Where the parking brake's shaft leaves the caliper, dirt must not reach its bush. The shaft is 14.97 mm thick and turns 30° with a flat steel lever fixed across its end.

Take the lever's inner face as zero. The housing's end face is at 6 mm and has a recess round the shaft, 19 mm across and 2 mm deep; the bush begins at the recess's floor. The lever's hub is flat out to 14 mm radius. The part goes over the shaft's end before the lever does. It sees road spray, salt and the odd splash of glycol brake fluid, and we need 400,000 a year.

Two barriers are better than one here, because spray hits this joint directly, and a single rubber ring can carry both. It is pressed in EPDM.

The root is 19.2 mm across, pressed into the 19 mm recess, so it stays still while the shaft turns. From it a lip reaches in to 14.1 mm, thins to 1.1 mm at its edge and grips the shaft with 6% of stretch.

A skirt about 1 mm thick flares out to 22.4 mm across and ends 0.6 mm past the lever's face. Fitting the lever therefore bends it and keeps it pressed on the steel, where it wipes through the 30°. The hub is flat well beyond it. As the skirt opens outward, splashes push it harder against the lever.

The part in FreeCAD (millimetres):

```python
"""Lever boot."""

import FreeCAD as App
import Part
from FreeCAD import Vector

REAR = -40
SPIGOT_H = 4
WIPER_SEAT_D, WIPER_SEAT_H = 19, 2
BACK = REAR - SPIGOT_H
JOURNAL_D = 14.97
STRETCH = 0.94
LEVER_Y = -50


def lever_boot_section():
    seat, lip, high = WIPER_SEAT_D / 2 + 0.1, JOURNAL_D / 2 * STRETCH, BACK + WIPER_SEAT_H - LEVER_Y
    neck = high - WIPER_SEAT_H - 1
    return [
        (lip, high - 0.4),
        (seat - 0.9, high - 0.4),
        (seat - 0.9, high),
        (seat, high),
        (seat, neck),
        (seat + 1.6, -0.6),
        (seat + 0.6, -0.6),
        (seat - 1.1, neck),
        (lip, neck + 1.5),
    ]


points = [Vector(r, 0, z) for r, z in lever_boot_section()]
section = Part.Face(Part.makePolygon(points + points[:1]))
body = section.revolve(Vector(0, 0, 0), Vector(0, 0, 1), 360)

result = body
Part.show(result)
```
